The floor of a drawer that goes round a basin's waste has to slide into grooves 6.6 mm high and 6 deep, from the front, before the drawer's sides and front are fitted. Take the rear face of the drawer front and the centre line as datum. The grooved faces are: the front at 0, the sides at ±264, the backs at 285, and the notch's side walls at ±75, facing outwards. Those walls are 15 mm thick and run from 110 to 300. Between them a cross wall has its grooved face at 110.

Runners support the floor from below, along a strip 24 mm wide beside each side wall. It carries 100 N in a damp room, and 10,000 are needed a year.

I cut it from 6 mm moisture-resistant MDF, which still enters the grooves after sealing and lacquering. The blank is 538.6 × 295.6 mm: it reaches 5.3 mm into each groove and leaves 0.7 for play.

If all 100 N lie on one wing, 200 mm wide and spanning 285 from front to back, the stress is (100 × 285 / 8) / (200 × 6² / 6) = 3 MPa, which is little for this board.

The notch is routed, open at the rear, and 139.4 mm wide, so its edges enter the side walls' grooves. At its front a tongue 118.6 mm wide enters the cross wall. On each side of the tongue a slot 10.4 mm wide takes the ungrooved 9 mm of the notch wall. The slots run 1.5 mm past the walls' ends, so that their 2.5 mm corner radii don't foul the square boards.

The model, in FreeCAD:

```python
"""Upper bottom. The notch clears the waste; a tongue enters the cross wall's groove.

The origin is on the top face, in the middle of the front edge, which lies in the front's groove:
5.3 mm forward of the drawer front's rear face. Y runs to the rear.
"""

import FreeCAD as App
import Part
from FreeCAD import Vector

WIDTH = 600
BOARD = 15
INSIDE = WIDTH - 2 * BOARD
RUNNER_ROOM = 21
BOX_INSIDE = INSIDE - 2 * RUNNER_ROOM
BOX_LENGTH = 300
BOTTOM = 6
BOTTOM_PLAY = 0.7
GROOVE_DEPTH = 6
TONGUE = GROOVE_DEPTH - BOTTOM_PLAY
BOTTOM_WIDTH, BOTTOM_LENGTH = BOX_INSIDE + 2 * TONGUE, BOX_LENGTH - BOARD + 2 * TONGUE
NOTCH_WIDTH, NOTCH_LENGTH, NOTCH_RELIEF, NOTCH_RADIUS = 120, 190, 1.5, 2.5
NOTCH_START = TONGUE + BOX_LENGTH - NOTCH_LENGTH


def hanging_box(width, length, y):
    """A box centred on X, from y to the rear, with its top at Z = 0."""
    return Part.makeBox(width, length, BOTTOM, Vector(-width / 2, y, -BOTTOM))


notch_front = NOTCH_START - NOTCH_RELIEF
notch = hanging_box(NOTCH_WIDTH + 2 * (BOARD - TONGUE), BOX_LENGTH, notch_front).cut(
    hanging_box(NOTCH_WIDTH - 2 * BOTTOM_PLAY, NOTCH_RELIEF + TONGUE, notch_front)
)
front_corners = [
    edge
    for edge in notch.Edges
    if edge.BoundBox.ZLength > BOTTOM / 2 and edge.CenterOfMass.y < notch_front + 0.01
]
notch = notch.makeFillet(NOTCH_RADIUS, front_corners)

bottom = hanging_box(BOTTOM_WIDTH, BOTTOM_LENGTH, 0).cut(notch)

result = bottom
Part.show(result)
```
